- Closes the outer end of a UAV's left wing and stops the aileron's hinge wire from sliding out.
- Datum: the panel's end face, at the hinge line and the skin seam plane.
- Panel section there: leading edge 156 ahead, top 18.4 up, flat underside 8 down; skins 1 mm thick.
- Inside the panel: a rear web from 9 to 12 ahead, and a glass tape in the nose that ends 11 mm short of the face.
- Aileron: ends 3 mm short of the face; its trailing edge is 65 behind the hinge line and 1.3 thick. It swings 20° each way.
- Hinge wire: 2 mm, on the hinge line, reaching 8 mm past the face.
- About 10 N of air load, knocks in handling, sun and rain.
- 12 a year; no budget for a mould.

Curved in every direction and needed a dozen times a year, this is a part for sintered nylon, filled and painted. It starts as the full wing section, aileron included, so the moving surface ends against a fixed edge. Over 60 mm the chord shrinks from 221 to 121 mm and the thickness to a quarter.

A spigot reaches 10 mm into the panel, 1 mm short of the nose tape, and is glued to both skins. It stops 0.2 mm ahead of the rear web. Its wall is 2 mm under the skins.

The inside is hollowed from the open end to 10 mm beyond the face, which saves weight and lets the powder out. The part behind the hinge line stays solid, as it is thin. The hollow goes no further out because it keeps its section while the outside shrinks: if it ended 20 mm beyond the face, the upper wall at its outer front corner, 140 mm ahead of the hinge line, would be down to a few tenths of a millimetre at most, and sanding or a knock would hole it. Ending at 10 mm leaves over 1 mm there.

A blind hole of 2.4 mm, 8.5 mm deep, takes the wire's end, so no clamp is needed here.

The model, in build123d:

```python
"""Left wing tip."""

import functools
import math
from build123d import *

BOND = 0.2
ROOT, PANEL_END, TIP_L = 97, 1770, 60
WING_LE = (246, 156)  # root, tip
WING_RISE = (31, 18.5)
WING_NOSE = (72, 36)  # the underside is flat behind this
UNDERSIDE, SHROUD, SHROUD_RISE = 8, 5, 8.7
SKIN = 1
WING_TIP = [(0, 156, -65, 1), (22, 150, -64, 0.92), (44, 126, -59, 0.64), (TIP_L, 72, -49, 0.25)]  # out, front, rear, thickness
REAR_WEB_X, REAR_WEB_T = 9, 3
SURFACE_CHORD = 65
SURFACE_TE = 0.65
WIRE_SEAT = 8
WIRE_BORE = 2.4
FOOT = (Align.CENTER, Align.CENTER, Align.MIN)


def aim(at, toward):
    return Plane(at, z_dir=toward).location


def rod(a, b, d, mode=Mode.ADD):
    """A round bar, or a bore, from a to b in the part that is being built."""
    a, b = Vector(a), Vector(b)
    with Locations(aim(a, b - a)):
        Cylinder(d / 2, (b - a).length, align=FOOT, mode=mode)


def bore(a, b, d):
    rod(a, b, d, Mode.SUBTRACT)


def window(xs, ys, radius=0, mode=Mode.SUBTRACT):
    """A rectangle between these limits in the sketch that is being drawn."""
    with Locations((sum(xs) / 2, sum(ys) / 2)):
        size = abs(xs[1] - xs[0]), abs(ys[1] - ys[0])
        RectangleRounded(*size, radius, mode=mode) if radius else Rectangle(*size, mode=mode)


def nose_curve(le, length, depth, inset=0):
    """Control points from the leading edge to where the flank is flat; depth carries the sign."""
    flank = depth - math.copysign(inset, depth)
    return [(le - inset, 0), (le - inset - 0.3, 0.7 * flank), (le - 0.35 * length - 0.4 * inset, flank), (le - length, flank)]


def spanwise(faces, ruled=True):
    """A solid through (y, face) pairs, each face drawn in (x, z)."""
    return Solid.make_loft([(Plane.XZ.offset(-y) * face).outer_wire() for y, face in faces], ruled)


def along_span(ends, y):
    return ends[0] + (ends[1] - ends[0]) * (y - ROOT) / (PANEL_END - ROOT)


def upper_curve(y, inset=0):
    """Control points of the wing's upper surface, from the leading edge to the shroud."""
    le, rise = along_span(WING_LE, y), along_span(WING_RISE, y)
    chord = le - SHROUD
    return [(le - inset, 0), (le - 0.5 - inset, 0.55 * rise - 0.6 * inset), (le - 0.2 * chord - 0.2 * inset, 1.45 * rise - 1.2 * inset),
            (le - 0.58 * chord, rise - 0.9 * inset), (SHROUD, SHROUD_RISE - 1.02 * inset)]


def lower_curve(y, inset=0):
    return nose_curve(along_span(WING_LE, y), along_span(WING_NOSE, y), -UNDERSIDE, inset)


def wing_face(y, inset=0):
    upper, lower = upper_curve(y, inset), lower_curve(y, inset)
    with BuildSketch() as sketch:
        with BuildLine():
            Bezier(*upper)
            Polyline(upper[-1], (SHROUD, lower[-1][1]), lower[-1])
            Bezier(*lower)
        make_face()
    return sketch.face()


def tip_body(rows, upper, lower, trailing):
    """A tip through rows of (out, front, rear, thickness); upper and lower are the curves at its root."""
    faces = []
    for out, front, rear, thickness in rows:
        stretch = (front - rear) / (rows[0][1] - rows[0][2])
        drawn = lambda curve: [(rear + (x - rows[0][2]) * stretch, z * thickness) for x, z in curve]
        with BuildSketch() as sketch:
            with BuildLine():
                Bezier(*drawn(upper))
                Polyline(*drawn([upper[-1], *trailing, lower[-1]]))
                Bezier(*drawn(lower))
            make_face()
        faces.append((out, sketch.face()))
    return spanwise(faces, False)


@functools.cache
def make_left_wing_tip():
    trailing = [(-SURFACE_CHORD, 2 * SURFACE_TE - UNDERSIDE), (-SURFACE_CHORD, -UNDERSIDE)]
    with BuildPart() as tip:
        add(tip_body(WING_TIP, upper_curve(PANEL_END), lower_curve(PANEL_END), trailing))
        with BuildSketch(Plane.XZ):
            add(wing_face(PANEL_END, SKIN + BOND))
            window((0, REAR_WEB_X + REAR_WEB_T + BOND), (-20, 20))
        extrude(amount=10)
        with BuildSketch(Plane.XZ.offset(10)):
            add(wing_face(PANEL_END, 3.2))
            window((0, 15), (-20, 20))
            window((WING_LE[1] - 16, 200), (-20, 20))
        extrude(amount=-20, mode=Mode.SUBTRACT)  # ends 10 beyond the face, as the outside shrinks toward it
        bore((0, 0, 0), (0, WIRE_SEAT + 0.5, 0), WIRE_BORE)
    return tip.part


result = make_left_wing_tip()
```
